A quadcopter's battery pack is strapped up against a flat carrier, 28 mm wide. We need a pad for each end of that carrier, to keep the pack off the screws and take up small unevenness.

Measured from the middle of the carrier's end edge: two button heads, 5.7 mm across and 1.65 mm high, stand out 5 mm inboard at ±8.7 mm. A strap 12 mm wide goes round carrier and pack, centred 14.5 mm inboard. A thin rubber grip sheet is stuck to the pad's other face. The pack is a soft pouch, 33 mm wide, 168 g. Pads must stay in place when the battery is changed. 1,200 a year.

Soft cells and hard screw heads ask for something compliant between them, so the pad is self-adhesive foam, a light closed-cell polyethylene, cut by laser from sheet. The adhesive keeps it on the carrier at a battery change.

It is 4 mm thick. The 1.65 mm heads sit in two 7 mm holes with 0.65 mm of room all round. The pad is as wide as the carrier, 28 mm, and 21 mm long. The strap's inner edge lies 20.5 mm from the carrier's end, so the strap presses the pack onto foam over its whole width. The corners have a radius of 3 mm.

The strap's pull sets the thickness. A strap drawn tight by hand, at about 20 N, presses with both its runs: 40 N on 500 mm² of foam, or 0.08 MPa. Light closed-cell polyethylene foam gives by some 40% at that, 1.6 mm, so 2.4 mm is left, 0.75 mm more than the heads. A 2 mm pad would give by 0.8 mm with only 0.35 mm to spare over the heads, and they would press on the pouch through the thin rubber.

The model, in CadQuery:

```python
"""Battery cushion. The origin is the pad's middle; the carrier's end edge lies at x = 10.5."""

import cadquery as cq

FRAME_SCREW = (37.0, 8.7)  # a button head's place, from the carrier's middle
CARRIER = (84.0, 28.0)
CUSHION = (21.0, CARRIER[1], 4.0)  # the strap squeezes the foam to 2.4 mm, still more than the 1.65 mm heads
CUSHION_HOLE = 7.0
CUSHION_X = (CARRIER[0] - CUSHION[0]) / 2

cushion = (
    cq.Workplane("XY")
    .box(*CUSHION, centered=(True, True, False))
    .edges("|Z")
    .fillet(3)
    .faces(">Z")
    .workplane(origin=(0, 0, 0))
    .pushPoints([(FRAME_SCREW[0] - CUSHION_X, y) for y in (-FRAME_SCREW[1], FRAME_SCREW[1])])
    .hole(CUSHION_HOLE)
)

result = cushion
```
